Exhaust air from a drill's motor leaves through a duct in the grip, and it's too loud. Put something in the duct's mouth that quietens it and lets the air through.

The mouth is 17.5 mm long and 25 mm wide; the last 4.5 mm of its length narrows to 16 mm between two screws. The two corners at the wide end have a radius of 9.5 mm, the rest 1.5. Going up, the walls close in by 1° a side, and the duct is free for more than 50 mm.

A plastic plate closes the mouth from below. It has three slots 2.2 mm wide and 15 to 21 mm long, with 1.6 mm bars between them, and it can hold the part in. The air is cold, wet and oily. 6,000 a year; it should be cheap to replace.

Open-cell foam breaks up the pulses of the air and still lets it pass. The plate's bars hold it in, so it needs no fixing of its own.

I give it the outline of the duct's mouth, 0.5 mm bigger on every side, and keep the sides straight. Because the duct narrows upwards, foam cut to the mouth's own size would be about 0.2 mm too wide on each side at its top. It would be squeezed there, but too little to be sure that no air slips round it: foam this thick can come off the die 0.5 mm or more too narrow, which is 0.25 mm a side. With the extra 0.5 mm a side, a pad can be 1 mm too narrow and still fill the mouth.

The pad covers the mouth's full 357 mm², three times the area of the slots, so the air goes through it more slowly than through the plate. A thickness of 10 mm is a compromise: more foam would be quieter but would hold the motor back. Noise and back pressure have to be tested together. With one thickness and one outline, a steel-rule die cuts it from sheet.

The part in FreeCAD (millimetres):

```python
"""Muffler pad. Open-cell foam, which the exhaust passes through.

z = 0 is the face that lies on the plate; x = 0 is 13 mm beyond the narrow end of the duct's mouth.
"""

import FreeCAD as App
import Part
from FreeCAD import Vector

PAD_T = 10
SPOT_D = 22
SPOT_WALL = 2
OVER = 0.5  # the pad is so much bigger than the duct's mouth on every side, to seal against its walls

# The mouth of the exhaust duct as (x, y), grown by OVER; it narrows between the two screws.
side = [(-30.5 - OVER, 12.5 + OVER), (-17.5 + OVER, 12.5 + OVER), (-17.5 + OVER, 8 + OVER), (-SPOT_D / 2 - SPOT_WALL + OVER, 8 + OVER)]
pad_corners = [(x, -y) for x, y in side] + side[::-1]


def upright_edges(shape):
    return [e for e in shape.Edges if e.BoundBox.ZLength > PAD_T / 2]


x_wide = side[0][0] + 0.01  # only the corners of the wide end lie below this x

outline = Part.makePolygon([Vector(x, y, 0) for x, y in pad_corners + pad_corners[:1]])
pad = Part.Face(outline).extrude(Vector(0, 0, PAD_T))
pad = pad.makeFillet(1.5, [e for e in upright_edges(pad) if e.CenterOfMass.x > x_wide])
pad = pad.makeFillet(9.5 + OVER, [e for e in upright_edges(pad) if e.CenterOfMass.x < x_wide])

result = pad
Part.show(result)
```
